Two pieces in each benchtop centrifuge, 4,000 a year, turn a motorised shaft's motion into the pull of two steel hooks on the lid. Measured inward from a side cheek's inner face, the shaft's bush ends at 1 mm, the 10 mm shaft has a flat 4 mm from its axis between 2 and 12 mm, and the hook's 24.25 mm eye lies between 13 and 17 mm; its centre must circle the shaft at 5 mm, and a hook that jams 1 mm above its lowest point takes 1.5 N m / 3 mm = 500 N. On the right, a 3 mm stop pin must pass through the 2 mm cheek, 11 mm from the shaft and 80° forward of the throw; on the left, a 3 mm switch pin must reach 27 mm from the shaft, in line with the throw and 5 mm from the cheek.

A steel hook has to turn on this piece under load, so I turn it from C360 brass, which needs no separate bush. The hook's seat is 24 mm across: with a 10 mm bore set 5 mm off centre, that leaves 2 mm of wall on the thin side. A jammed hook presses with 500 / (24 x 4) = 5.2 MPa.

A 30 mm flange, 11.6 mm long, sets the hook's distance from the cheek and clears the bush by 0.2 mm. The seat is 4.4 mm long, so the 4 mm hook stays free between the flange and a circlip.

The set screw's M4 thread goes through the flange where it is thinnest, 5 mm. A 6 mm screw then reaches the shaft's flat and ends flush with the rim.

Every piece has both 3 mm pin holes, 6.5 mm deep, one in the face and one in the rim. One part therefore serves both sides.

The model, in CadQuery:

```python
"""Eccentric. Z runs inward along the axis of the hook's seat, from the flange's outer face, 1.2 mm inside the cheek.
The shaft's axis is at y = 5, so the throw points to -Y; on the right-hand piece +X is forward."""

from math import cos, radians, sin
import cadquery as cq

LOCK_D = 10
THROW = 5
STOP_R = 11
STOP_DROP = 10
HOOK_T = 4
CAM_D = 30
CAM_L = 11.6
SEAT_D = 24
PIN_D = 3


def sind(a):
    return sin(radians(a))


def cosd(a):
    return cos(radians(a))


def turned(*corners):
    """A body of revolution about Z from corners (r, z)."""
    return cq.Workplane("XZ").polyline(corners).close().revolve(360, (0, 0, 0), (0, 1, 0))


CLIPS = {SEAT_D: (22.9, 1.2)}  # DIN 471: groove, thickness
CAM_GROOVE = CAM_L + HOOK_T + 0.4
CAM_END = CAM_GROOVE + CLIPS[SEAT_D][1] + 2
STOP_DEPTH = 6.5

r, (groove, t) = SEAT_D / 2, CLIPS[SEAT_D]
body = turned(
    (0, 0), (CAM_D / 2, 0), (CAM_D / 2, CAM_L), (r, CAM_L), (r, CAM_GROOVE),
    (groove / 2, CAM_GROOVE), (groove / 2, CAM_GROOVE + t + 0.1),
    (r, CAM_GROOVE + t + 0.1), (r, CAM_END - 0.5), (r - 0.5, CAM_END), (0, CAM_END),
)
lock_hole = cq.Workplane("XY", origin=(0, THROW, 0)).circle(LOCK_D / 2).extrude(CAM_END)
cross_hole = cq.Workplane("XZ", origin=(0, THROW, CAM_L / 2)).circle(2).extrude(-CAM_D / 2)

pin_hole = turned((0, 0), (PIN_D / 2, 0), (PIN_D / 2, STOP_DEPTH), (0, STOP_DEPTH + 0.3 * PIN_D))
stop_pin = pin_hole.translate((STOP_R * cosd(STOP_DROP), THROW - STOP_R * sind(STOP_DROP), 0))
switch_lug = pin_hole.rotate((0, 0, 0), (1, 0, 0), -90).translate((0, -CAM_D / 2, 3.8))

result = body.cut(lock_hole).cut(cross_hole).cut(stop_pin).cut(switch_lug)
```
